Emergency stop buttons on a vehicle's end walls get knocked off unless they are set back. The wall is 1.5 mm steel sheet, curved to a radius of 1,000 mm, and can have a round hole. The button stands 32 mm tall on its mounting face and has a 38 mm head; it may stand 20 mm out of the wall at most, and a palm must still reach it. The same seat must take a rotary switch whose handle sweeps 46 mm, starting 10 mm above that face, with room for fingertips. Both fit the standard 22.3 mm hole, and a 6 mm nut behind must end within 9 mm of the mounting face. Make it for 600 a year.

A round dish sinks the mounting face by 14 mm, so the button stands 18 mm out of the wall: less to knock, still easy to slap.

The dish is 66 mm wide at the mouth and 54 at the floor. Where the rotary handle begins, it is about 63 mm wide, which leaves 8 mm round the handle for fingertips. The sloping side also sheds dust better than a straight one.

The floor is 2 mm thick with a 22.3 mm hole. With the 6 mm nut that makes 8 mm, inside the 9 allowed.

Outside, the rim is a 70 mm cylinder, 5 mm deep. The curved wall falls away by 0.6 mm across it and is 1.5 thick, so the weld always meets the straight part.

Pressing would need a tool that 600 a year don't pay for, so it is turned from S235 bar, which welds well to the sheet, and coated with the wall.

The model, in CadQuery:

```python
"""Button dish."""

import cadquery as cq

DISH_D, DISH_DEEP, DISH_T, BUTTON_HOLE = 70, 14, 2, 22.3  # IEC 60947-5-1 panel hole

DISH_OUT = [
    (DISH_D / 2 - 0.5, 0),
    (DISH_D / 2, -0.5),
    (DISH_D / 2, -5),
    (DISH_D / 2 - 5, -DISH_DEEP - DISH_T),
]
DISH_IN = [
    (BUTTON_HOLE / 2, -DISH_DEEP - DISH_T),
    (BUTTON_HOLE / 2, -DISH_DEEP),
    (DISH_D / 2 - 8, -DISH_DEEP),
    (DISH_D / 2 - DISH_T, 0),
]
profile = DISH_OUT + DISH_IN

result = cq.Workplane("XZ").polyline(profile).close().revolve(360, (0, 0, 0), (0, 1, 0))
```
